Needed, 20,000 a year: an insulator for the rear end of a stepper motor's stator that also anchors the wire ends and carries a circuit board.

z = 0 is the stack's rear face, positive outward. Eight poles have necks 5.4 mm wide; the slots end in an octagon 50 mm across flats. A front insulator fills 28 mm of the 53 mm slots. The end turns of 0.7 mm wire reach z = 4.9 and must keep clear of a bearing hub 36.4 mm across.

Each coil starts 4.2 mm to the left of its pole's middle, close to the iron. Both its ends then rise 7.2 mm to either side, 24.9 mm out along the pole, to the board. The winder needs them held while it works.

The ring board is 1.6 mm thick, underside at z = 7, with edge notches 5.7 mm wide and 24.15 mm from the axis at 45, 135 and 315 degrees from +y. The housing leaves an octagon 51 mm across flats up to z = 9.6. Copper may reach 130 °C.

Lining, wire anchor and board carrier become one moulding in PA6-GF30, which stands 130 °C and can be formed with heat.

The sleeves are 24.4 mm long with 0.9 mm walls, which leaves 0.6 mm to the front ones. Draft is half a degree. Flags from 19 mm radius outward, 5.8 mm high, hold the end turns away from the hub.

The rim is 7 mm high, so the board lies on it. For each pole it has two slots 1 mm wide for the 0.7 mm wire. The start's slot goes down to the plate and has a step at z = 5. The wire is hooked over this step and rises at 7.2 mm. The finish has a straight slot on the other side.

Three lugs, 5 mm wide, continue the rim through the board's notches. After the board is on, they are heat-staked into heads 0.6 mm thick that lap it by about 0.85 mm. Their unequal spacing keeps the board from going on turned.

The lugs are moulded straight, because heads moulded on would overhang the notches' floor by 0.85 mm and keep the board off. They stand 2.9 mm above the rim: 1.6 mm for the board, and 1.3 mm of a section of 4.5 mm² for the 5.8 mm³ of each head. Straight, they reach z = 9.9; staked, they end at z = 9.2, within the housing's 9.6.

The part in CadQuery (millimetres):

```python
"""Rear insulator as moulded, its lugs still straight."""

import math
import cadquery as cq

SHEET = 0.5
STATOR_SHEETS = 106
STACK_L = STATOR_SHEETS * SHEET
POLES = 8
BORE_D = 35
YOKE = 25  # apothem of the slots' backs
NECK_W = 5.4
SHOE_AT = 19.8
SHOE_SLOPE = 20
SLOT_MOUTH = 2.3
SLOT_R = 0.8
FRONT_SLEEVE_L = 28
REAR_SLEEVE_L = STACK_L - FRONT_SLEEVE_L - 0.6
SLEEVE_WALL = 0.9
SLEEVE_PLAY = 0.02  # at the root; it grows toward the tip
SLEEVE_DRAFT = 0.5
PLATE_T = 1
PLATE_BORE = 36.6
ROOT_R = 0.3
RIM_OUT, RIM_IN = 25.3, 24.25
FLAG_IN, FLAG_OUT, FLAG_W, FLAG_H = 19, 19.9, 10.6, 5.8
REAR_RIM_H = 7
WIRE_SLOT_W = 1  # in the rear rim, for each coil's start and finish
LUG_W = 5
LUG_ANGLES = (45, 135, 315)
LUG_MELT = 1.3  # stands above the ring board, to be heat-staked into a head 0.6 thick
WIRE_PITCH = 0.75  # over the enamel, which is not drawn
COIL_SIDE = NECK_W / 2 + 1.5  # innermost layer, from the pole's middle
COIL_LAYERS = (range(0, 8), range(6, -1, -1), range(1, 9), range(9, -1, -1), range(1, 8))
LEAD_SIDE = COIL_SIDE + (len(COIL_LAYERS) - 1) * WIRE_PITCH  # both ends rise in the rim, this far from the pole's middle
START_H, FINISH_H = 5.5, 4.5  # where the start is hooked over a step of the rim, and where the finish crosses to the rim
BOARD_T = 1.6


def tan(degrees):
    return math.tan(math.radians(degrees))


def turned(point, degrees):
    c, s = math.cos(math.radians(degrees)), math.sin(math.radians(degrees))
    return point[0] * c - point[1] * s, point[0] * s + point[1] * c


def about_z(part, degrees):
    return part.rotate((0, 0, 0), (0, 0, 1), degrees)


def rounded(corners, z=0):
    """A face from corners (x, y, radius)."""
    face = cq.Face.makeFromWires(cq.Wire.makePolygon([cq.Vector(x, y, z) for x, y, _ in corners], close=True))
    for radius in {c[2] for c in corners} - {0}:
        spots = [c[:2] for c in corners if c[2] == radius]
        face = face.fillet2D(radius, [v for v in face.Vertices() if any(math.dist((v.X, v.Y), s) < 1e-4 for s in spots)])
    return face


def octagon(apothem, z, corner):
    half = 180 / POLES
    start = (apothem, apothem * tan(half))
    return rounded([(*turned(start, 2 * half * i), corner) for i in range(POLES)], z)


def slot_corners(inset, mouth, radius, throat=None):
    """One winding slot about +y, set in from the iron; with a throat it runs on inward to that radius."""
    half = 180 / POLES
    sin, cos = math.sin(math.radians(half)), math.cos(math.radians(half))
    neck, back = NECK_W / 2 + inset, YOKE - inset
    shoe = SHOE_AT + NECK_W / 2 * tan(SHOE_SLOPE) + inset / math.cos(math.radians(SHOE_SLOPE))
    tip = (shoe * sin - mouth / 2) / (cos + sin * tan(SHOE_SLOPE))
    on_pole = [((neck, back), radius), ((neck, shoe - neck * tan(SHOE_SLOPE)), radius), ((tip, shoe - tip * tan(SHOE_SLOPE)), 0)]
    left = [(*turned(p, half), r) for p, r in on_pole] + ([(-mouth / 2, throat, 0)] if throat else [])
    return [(0, back / cos, radius), *left, *[(-x, y, r) for x, y, r in reversed(left)]]


def sleeve_inset(z):
    return SLEEVE_PLAY - z * tan(SLEEVE_DRAFT)


def sleeve_body(length):
    """The outside of one slot sleeve, which tapers to its tip."""
    ends = [rounded(slot_corners(sleeve_inset(z), 1.6, SLOT_R + 0.1), z) for z in (0, -length)]
    return cq.Workplane(obj=cq.Solid.makeLoft([f.outerWire() for f in ends], True))


def sleeve_room(length):
    ends = [
        rounded(slot_corners(sleeve_inset(z) + SLEEVE_WALL, SLOT_MOUTH + 0.6 - 2 * sleeve_inset(z), 0.3, BORE_D / 2 - 1), z)
        for z in (PLATE_T + 2 * ROOT_R, -length)
    ]
    return cq.Workplane(obj=cq.Solid.makeLoft([f.outerWire() for f in ends], True))


def end_flag():
    """The flag about +y, with draft on all four sides."""
    side, draft = FLAG_W / 2, (FLAG_H - PLATE_T) * tan(SLEEVE_DRAFT)
    ring = (
        cq.Workplane("XZ")
        .polyline([(FLAG_IN, PLATE_T), (FLAG_OUT, PLATE_T), (FLAG_OUT - draft, FLAG_H), (FLAG_IN + draft, FLAG_H)])
        .close()
        .revolve(360, (0, 0, 0), (0, 1, 0))
    )
    width = (
        cq.Workplane("XZ")
        .polyline([(-side, PLATE_T), (side, PLATE_T), (side - draft, FLAG_H), (draft - side, FLAG_H)])
        .close()
        .extrude(-RIM_OUT)
    )
    return ring.intersect(width)


def insulator(rim_h, sleeve_l):
    """An end plate with a sleeve for each slot; a rim and eight flags keep the end turns in place."""
    body = (
        cq.Workplane(obj=octagon(RIM_OUT, 0, 1))
        .extrude(rim_h, taper=SLEEVE_DRAFT)
        .cut(cq.Workplane(obj=octagon(RIM_IN, PLATE_T, 0.5)).extrude(rim_h, taper=-SLEEVE_DRAFT))
        .cut(cq.Workplane("XY").circle(PLATE_BORE / 2).extrude(PLATE_T))
    )
    flag = end_flag()
    for i in range(POLES):
        body = body.union(about_z(flag, i * 360 / POLES))
    body = (
        body.edges()
        .filter(lambda e: abs(e.Center().z - PLATE_T) < 0.01 and math.hypot(e.Center().x, e.Center().y) > PLATE_BORE / 2 + 0.1)
        .fillet(ROOT_R)
    )
    sleeve, room = sleeve_body(sleeve_l), sleeve_room(sleeve_l)
    for i in range(POLES):
        body = body.union(about_z(sleeve, (i + 0.5) * 360 / POLES))
    for i in range(POLES):
        body = body.cut(about_z(room, (i + 0.5) * 360 / POLES))
    return body


def wire_slots():
    """One pole's two slots in the rim, in which the winder anchors the start (left, with a step) and the finish."""
    def flank(x, z, way):
        return [(x + way * half, z), (x + way * (half + (top - z) * tan(SLEEVE_DRAFT)), top)]

    half, top = WIRE_SLOT_W / 2, REAR_RIM_H + 0.5
    depth = RIM_OUT - RIM_IN + 0.5 + ROOT_R + 0.1
    slots = cq.Workplane("XZ", origin=(0, RIM_OUT + 0.5, 0))
    for x, floor in ((-COIL_SIDE, PLATE_T), (LEAD_SIDE, FINISH_H - half)):
        slots = slots.polyline([*flank(x, floor, 1), *reversed(flank(x, floor, -1))]).close().extrude(depth)
    step = [(-COIL_SIDE, START_H - half), (-COIL_SIDE, top), *reversed(flank(-LEAD_SIDE, START_H - half, -1))]
    return slots.polyline(step).close().extrude(depth)


LUG_OUT = RIM_OUT - REAR_RIM_H * tan(SLEEVE_DRAFT)
LUG_T = LUG_OUT - RIM_IN - (REAR_RIM_H - PLATE_T) * tan(SLEEVE_DRAFT)


def rear_insulator(lug_h):
    """With the wire slots, and the three lugs that enter the ring board's notches."""
    body = insulator(REAR_RIM_H, REAR_SLEEVE_L)
    slots = wire_slots()
    for i in range(POLES):
        body = body.cut(about_z(slots, i * 360 / POLES))
    lug = (
        cq.Workplane("XY", origin=(0, LUG_OUT - LUG_T / 2, REAR_RIM_H))
        .rect(LUG_W, LUG_T)
        .extrude(lug_h, taper=SLEEVE_DRAFT)
    )
    for a in LUG_ANGLES:
        body = body.union(about_z(lug, a))
    return body


result = rear_insulator(BOARD_T + LUG_MELT)
```
